Two levelling rods meet at a palletizing robot's elbow, and this link passes the force from one to the other while it turns on a shaft there. Take the shaft's axis as origin, x forward and z up, and measure sideways from the arm's middle plane, out to its right. The rear rod's eye is centred at (-414, 162), 387 mm out. The front rod's is at (341, 292), 185 mm out. Each eye needs a boss face 20 mm from its middle, the rear one's inboard of it and the front one's outboard, and a 42 mm pin with a 50 mm head, gripped over 41 mm. The shaft's two taper bearings have 90 mm outer rings, their backs at 205.75 and 304.25 mm, and a 90 mm cap closes the outer end. The rods carry 4 kN in front and 3 kN behind, doubled in hard stops. Outdoor-grade washdown; 400 a year.

The rods lie 202 mm apart sideways, so the link is tilted as well as turned. I answer that with a hub 169 mm long, which holds the two bearings well apart, and two flat wings that leave it in different planes, each near its own rod.

Ductile iron, sand-cast with cores, gives this cranked shape in one piece. Each wing is 43 mm thick and pocketed 14 mm from both faces, which leaves a 15 mm web with deep edges. The metal then sits where bending needs it.

The bearing seats are bored 0.05 mm under size from both ends and ground in one holding, so they line up. The pin bosses are bored 42 mm, with a milled seat behind for the head: the pin goes in from the back and its nut draws it tight. A plugged port in the hub takes grease.

The part in FreeCAD (millimetres):

```python
"""Triangle link. y points to the arm's left, so distances out to the right are negative."""

import math
import FreeCAD as App
import Part
from FreeCAD import Vector

REAR_PIN, FRONT_PIN = (-414, 162), (341, 292)  # short sides of the two levelling parallelograms
LOWER_ROD_Y = -387
UPPER_ROD_Y = -185
TIGHT = 0.05
STOCK, DRAFT, LEAD_IN = 3, 1.5, 0.8
TOOLING_HOLE = 8  # the castings are screwed to the machine's plate through these
Y, Z = Vector(0, 1, 0), Vector(0, 0, 1)


def polar(r, angle, centre=(0, 0)):
    return centre[0] + r * math.cos(math.radians(angle)), centre[1] + r * math.sin(math.radians(angle))


def side_point(point, y):
    return Vector(point[0], y, point[1])


PIN_SEAT = 42
PIN_HEAD = 50
PIN_CORE = 34
LINK_GRIP = 41

TRIANGLE_BEARING = (50, 90, 21.75)
TRIANGLE_IN = 184
TRIANGLE_OUT = 326
TRIANGLE = [(*REAR_PIN, 41), (0, 0, 48), (*FRONT_PIN, 42), (20, 670, -400)]
TRIANGLE_PLAN = [(-470, -362, 0), (-175, -362, 40), (88, -251, 40), (400, -251, 0), (400, -208, 0), (80, -208, 40), (-183, -319, 40), (-470, -319, 0)]
TRIANGLE_POCKETS = [([(-356, 152, 12), (-198, 78, 14), (-198, 214, 14), (-356, 192, 12)], -362, -319), ([(112, 84, 12), (292, 242, 12), (280, 294, 12), (112, 258, 14)], -251, -208)]
TRIANGLE_HUB = (181, 350)
TRIANGLE_EAR = polar(66, 150)  # a small ear on the hub
TRIANGLE_TOOLING = [Vector(*at) for at in ((-320, -348, 170), (255, -237, 255), *((x, y, z) for x, y in ((135, -237), (-220, -348)) for z in (135, 190)))]


def outline(points, inset=0):
    """A face through corners (x, y, radius), drawn in by inset."""
    spots, arcs = [Vector(x, y, 0) for x, y, _ in points], []
    for k, (_, _, r) in enumerate(points):
        here = spots[k]
        back = (spots[k - 1] - here).normalize()
        ahead = (spots[(k + 1) % len(spots)] - here).normalize()
        inward = (back + ahead).normalize()
        half = back.getAngle(ahead) / 2
        here = here + inward * (inset / math.sin(half))
        r -= inset
        arcs.append((here + back * (r / math.tan(half)), here + inward * (r / math.sin(half) - r), here + ahead * (r / math.tan(half))) if r else (here,))
    return joined(arcs)


def belt(circles):
    """A face that wraps circles (x, y, radius) anticlockwise; a negative radius is a hollow."""
    normals = []
    for (x, y, r), (u, v, s) in zip(circles, circles[1:] + circles[:1]):
        normals.append(math.degrees(math.atan2(v - y, u - x) - math.acos((r - s) / math.hypot(u - x, v - y))))
    arcs = []
    for k, (x, y, r) in enumerate(circles):
        sweep_angle = (normals[k] - normals[k - 1]) % math.copysign(360, r)
        arcs.append([Vector(*polar(r, normals[k - 1] + sweep_angle * t, (x, y)), 0) for t in (0, 0.5, 1)])
    return joined(arcs)


def joined(arcs):
    edges = []
    for arc, following in zip(arcs, arcs[1:] + arcs[:1]):
        if len(arc) > 1:
            edges.append(Part.Arc(*arc).toShape())
        edges.append(Part.makeLine(arc[-1], following[0]))
    return Part.Face(Part.Wire(edges))


def side(shape, y):
    """Stands a drawing up as a side view at y, x forward and z up."""
    return shape.transformed(App.Placement(Vector(0, y, 0), App.Rotation(Vector(1, 0, 0), 90)).toMatrix())


def across(face, y0, y1):
    """A side view drawn from y0 to y1."""
    return side(face, y0).extrude(Y * (y1 - y0))


def edges_at(shape, *ends):
    """The edges that lie in the planes y = ends."""
    return [e for e in shape.Edges if any(abs(e.CenterOfMass.y - y) < 0.001 for y in ends)]


def raised(points, y0, y1, edge, taper):
    """A pocket that narrows from y0 to y1, with its floor's edges rounded."""
    inset = abs(y1 - y0) * math.tan(math.radians(taper))
    wires = [side(outline(points).OuterWire, y0), side(outline(points, inset).OuterWire, y1)]
    body = Part.makeLoft(wires, True, True)
    return body.makeFillet(edge, edges_at(body, y1))


def bevelled(pad, *ends, size=STOCK + 1):
    """A pad with a bevel round its faces at y = ends. On a casting it runs on under the stock, so that the mill leaves no square edge."""
    return pad.makeChamfer(size, edges_at(pad, *ends))


def box_outline(x0, x1, y0, y1, r=0):
    return outline([(x0, y0, r), (x1, y0, r), (x1, y1, r), (x0, y1, r)])


def barrel(d, point, y0, y1):
    """A cylinder across the robot."""
    return Part.makeCylinder(d / 2, abs(y1 - y0), side_point(point, min(y0, y1)), Y)


def boss(d, point, y0, y1, taper=DRAFT):
    """A drafted boss that is d across at y1."""
    length = abs(y1 - y0)
    return Part.makeCone(d / 2 + length * math.tan(math.radians(taper)), d / 2, length, side_point(point, y0), Y * (y1 - y0))


def pin_core(point, y, way, grip, back):
    """The cored hole behind a pin's boss at y, with the recess for the pin's head."""
    floor = y + way * (grip + STOCK)
    return [barrel(PIN_CORE, point, y - way * 15, floor), boss(PIN_HEAD + 7, point, back, floor, 3)]


def spun(points, at, along):
    """A body of revolution through (radius, depth), with depth measured from `at`."""
    corners = [Vector(r, 0, z) for r, z in points]
    body = Part.Face(Part.makePolygon(corners + corners[:1])).revolve(Vector(0, 0, 0), Z, 360)
    return body.transformed(App.Placement(at, App.Rotation(Z, along)).toMatrix())


def faced(at, along, d):
    """A face that is finished at `at`; along points into the metal."""
    return Part.makeCylinder(d / 2, STOCK, at - along * STOCK, along)


def bored(at, along, d, depth):
    """An H7 seat from the finished face at `at`, with a lead-in."""
    r = d / 2
    return spun([(0, 0), (0, depth), (r, depth), (r, LEAD_IN), (r + LEAD_IN, 0)], at, along)


def undercut(at, along, d, depth):
    """A groove or a back face, which a T-slot cutter reaches through the bore."""
    return Part.makeCylinder(d / 2, depth, at, along)


def pin_seat(point, y, along, boss_d, grip):
    at = side_point(point, y)
    return [faced(at, along, boss_d), bored(at, along, PIN_SEAT, grip + STOCK),
            undercut(at + along * grip, along, PIN_HEAD + 4, STOCK + 1)]


def drilled(at, along, d, depth, tap=0, tap_depth=0, sink=LEAD_IN):
    """A drilled or tapped hole, countersunk by sink; the tool starts 1 mm above the face."""
    r = d / 2
    wide = (tap or d) / 2
    section = [(0, -1), (0, depth + r / math.tan(math.radians(59))), (r, depth)]
    if tap:
        section += [(r, tap_depth), (wide, tap_depth)]
    if sink:
        section += [(wide, sink), (wide + sink, 0)]
    section.append((wide + sink, -1))
    return spun(section, at, along)


def far_sink(at, along, d, length):
    """The countersink at the other end of a hole that goes through."""
    r = d / 2 + LEAD_IN
    return Part.makeCone(r, 0, r, at + along * length, -along)


def triangle_link_skin():
    plan = outline(TRIANGLE_PLAN).translated(Vector(0, 0, -1500)).extrude(Vector(0, 0, 3000))
    link = across(belt(TRIANGLE), -400, -150).common(plan)
    # the sharp edges all run along x; the edges along y and z are tangent
    link = link.makeFillet(6, [e for e in link.Edges if e.BoundBox.XLength > 0.1])
    for points, outer, inner in TRIANGLE_POCKETS:
        link = link.cut(raised(points, outer - 1, outer + 14, 4, 15))
        link = link.cut(raised(points, inner + 1, inner - 14, 4, 15))
    y0, y1 = -TRIANGLE_HUB[1] - STOCK, -TRIANGLE_HUB[0] + STOCK
    link = link.fuse(bevelled(barrel(116, (0, 0), y0, y1), y0, y1))
    for pin, back, face in ((REAR_PIN, -316, LOWER_ROD_Y + 20 - STOCK), (FRONT_PIN, -256, UPPER_ROD_Y - 20 + STOCK)):
        link = link.fuse(bevelled(bevelled(boss(88, pin, back, face), face), back, size=1.5))
    return link.fuse(boss(24, TRIANGLE_EAR, -290, -340)).removeSplitter()


def triangle_link_rooms():
    return [barrel(78, (0, 0), -370, -160),
            *pin_core(REAR_PIN, LOWER_ROD_Y + 20, 1, LINK_GRIP, -310),
            *pin_core(FRONT_PIN, UPPER_ROD_Y - 20, -1, LINK_GRIP, -262),
            across(box_outline(-78, 22, 168, 212, 18), -360, -200)]


hub_face = Vector(0, -TRIANGLE_HUB[0], 0)
cap_face = Vector(0, -TRIANGLE_HUB[1], 0)
cuts = [
    faced(hub_face, -Y, 122),
    bored(hub_face, -Y, TRIANGLE_BEARING[1] - TIGHT, TRIANGLE_IN + TRIANGLE_BEARING[2] - TRIANGLE_HUB[0]),
    *pin_seat(FRONT_PIN, UPPER_ROD_Y - 20, -Y, 96, LINK_GRIP),
    faced(cap_face, Y, 122),
    bored(cap_face, Y, TRIANGLE_BEARING[1] - TIGHT, TRIANGLE_HUB[1] - TRIANGLE_OUT + TRIANGLE_BEARING[2]),
    *pin_seat(REAR_PIN, LOWER_ROD_Y + 20, Y, 96, LINK_GRIP)]

holes = [drilled(at, Y, TOOLING_HOLE, 18) for at in TRIANGLE_TOOLING]
# for grease, with a taper plug DIN 906 M12 x 1.5
holes.append(drilled(side_point(polar(58, 10), -290), -side_point(polar(1, 10), 0), 10.5, 28, 12, 23, sink=0))
# M8 in the ear
holes.append(drilled(side_point(TRIANGLE_EAR, -340), Y, 6.8, 17.75, 8, 14))
holes += [far_sink(at, Y, TOOLING_HOLE, 15) for at in TRIANGLE_TOOLING]

piece = triangle_link_skin()
piece = piece.cut(triangle_link_rooms())
piece = piece.cut(cuts)
piece = piece.cut(holes)

result = piece.removeSplitter()
Part.show(result)
```
